Outer side plate of a small robot's track frame, for dry, dusty floors; 600 a year. Datum: floor below the drive axis, x rearward, z up, in mm.
- Rear axle: M8 bolt at (122, 31.1).
- Front axle: M8 at (−122, 31.1), shifted ±3.5 in x to tension the belt. Its block takes M3 screws 11 above and below.
- Two cross members locate the plate by spigots, 5.94 across and 1.8 long, at (0, 30.1) and (0, 91).
- Bearing housing at (0, 139.1): 9.2 boss, four M3 on a 20 square, floating 0.4 each way.
- Four self-clinching 4 mm pins at x ±36 and ±80, z 17.5.
- Track guides have lips under the lower edge, tops at z 10.96.
- Belt teeth pass 23.6 outside the triangle of the axes.
- Four M4 heads, 7 across, behind the plate at (±54, 57) and (±25, 85), must be reached.
- Load: 142 N down at any wheel.

Nearly everything here is a hole in a flat plate, so I laser-cut it from 2 mm 6061-T6 and ream only the two 6 mm holes that locate it. At 2 mm the 1.8 mm spigots stay below the surface, and a screw's washer can clamp the plate. The worst load on a spigot comes from an end wheel, 122 mm from the spigots, which are 60.9 mm apart. If this plate takes it all, that is 142 × 122 / 60.9 = 284 N sideways and up to 142 N down, together 318 N. The pressure is 318 / (5.94 × 1.8) = 30 MPa, far below the 240 MPa at which 6061-T6 yields.

The outline is the triangle of the three axes, widened by 20 mm. That leaves 3.6 mm to the belt's teeth with the front axle in mid-slot, and puts the lower edge 0.1 mm above the guides' lips. With the axle 3.5 mm back, only 0.1 mm is left to the teeth round the front corner, so the belt must not be run there.

The front axle gets a slot 8.4 mm wide with 7 mm of travel. The bearing housing gets a 10 mm hole and 4 mm screw holes, so that it can float. Two three-cornered windows with 2.5 mm corner radii pass the M4 heads and their key, and leave a web down the middle for the cross members.

CAD program (CadQuery, mm):

```python
"""Outer plate."""

import math
import cadquery as cq

PITCH = 10
TRACK_TEETH = 74
BACK = 1.5
RIB_H = 1.5
WHEEL_TEETH = 17
PITCH_R = WHEEL_TEETH * PITCH / (2 * math.pi)
ROAD_Z = PITCH_R + BACK + RIB_H
ROAD_DROP = 1  # the road wheels lie lower than the idlers, so that the robot turns on the middle of its tracks
AXLE_Z = ROAD_Z + ROAD_DROP
RISE = 108
DRIVE_Z = AXLE_Z + RISE
RUN = (TRACK_TEETH - WHEEL_TEETH) * PITCH / 2  # one slope and one span of the bottom run
SPAN = (RUN**2 - RISE**2 + ROAD_DROP**2) / (2 * RUN)
AXLE_Y = math.sqrt(SPAN**2 - ROAD_DROP**2)
SPACER_Z = 91
PIN_D = 4
CLEAR = {3: 3.4, 4: 4.5, 5: 5.5, 6: 6.6, 8: 8.4}
WIDE = {3: 4, 4: 5}  # for screws whose nuts sit beyond a bend, or in a piece that is located otherwise
PLATE_T, PLATE_R = 2, 20
PLATE_WINDOW, PLATE_WINDOW_R = [(21, 51), (69, 51), (21, 94)], 2.5  # in the outer plate
TENSION_TRAVEL, TENSION_PINS = 7, 22
HOLDER_SPIGOT_D = 10
HOLDER_SQUARE = 20
PILLAR_SEAT = 6
SLIDER_Y = 58
SLIDER_SOLE = 2.5
SLIDER_LIP_PLAY = 0.1
SLIDER_PINS = 44
SLIDER_PIN_Z = 9
SLIDER_Z = AXLE_Z - PLATE_R - SLIDER_LIP_PLAY - SLIDER_SOLE


def grid(width, length, centre=(0, 0)):
    return [(centre[0] + a * width / 2, centre[1] + b * length / 2) for a in (-1, 1) for b in (-1, 1)]


TENSION_SCREWS = [(-AXLE_Y, AXLE_Z + way * TENSION_PINS / 2) for way in (-1, 1)]
HOLDER_SCREWS = grid(HOLDER_SQUARE, HOLDER_SQUARE, (0, DRIVE_Z))
CENTRE_SCREWS = [(0, ROAD_Z), (0, SPACER_Z)]
SLIDER_PIN_PLACES = [(a * SLIDER_Y + b * SLIDER_PINS / 2, SLIDER_Z + SLIDER_PIN_Z) for a in (-1, 1) for b in (-1, 1)]


def side_plate_outline():
    """What inner and outer plates share; x runs rearward, and y is the height above the floor (the brief's z)."""
    return (
        cq.Workplane("XY")
        .polyline([(0, DRIVE_Z), (-AXLE_Y, AXLE_Z), (AXLE_Y, AXLE_Z)])
        .close()
        .offset2D(PLATE_R)
        .pushPoints([(-AXLE_Y, AXLE_Z)])
        .slot2D(TENSION_TRAVEL + CLEAR[8], CLEAR[8])
        .pushPoints([(AXLE_Y, AXLE_Z)])
        .circle(CLEAR[8] / 2)
        .pushPoints(TENSION_SCREWS)
        .circle(CLEAR[3] / 2)
        .pushPoints(CENTRE_SCREWS)
        .circle(PILLAR_SEAT / 2)
    )


plate = (
    side_plate_outline()
    .pushPoints([(0, DRIVE_Z)])
    .circle(HOLDER_SPIGOT_D / 2)
    .pushPoints(HOLDER_SCREWS)
    .circle(WIDE[3] / 2)
    .pushPoints(SLIDER_PIN_PLACES)
    .circle(PIN_D / 2)
    .extrude(PLATE_T)
)
window = (
    cq.Workplane("XY")
    .polyline(PLATE_WINDOW)
    .close()
    .extrude(PLATE_T)
    .edges("|Z")
    .fillet(PLATE_WINDOW_R)
)
plate = plate.cut(window).cut(window.mirror("YZ"))

result = plate
```
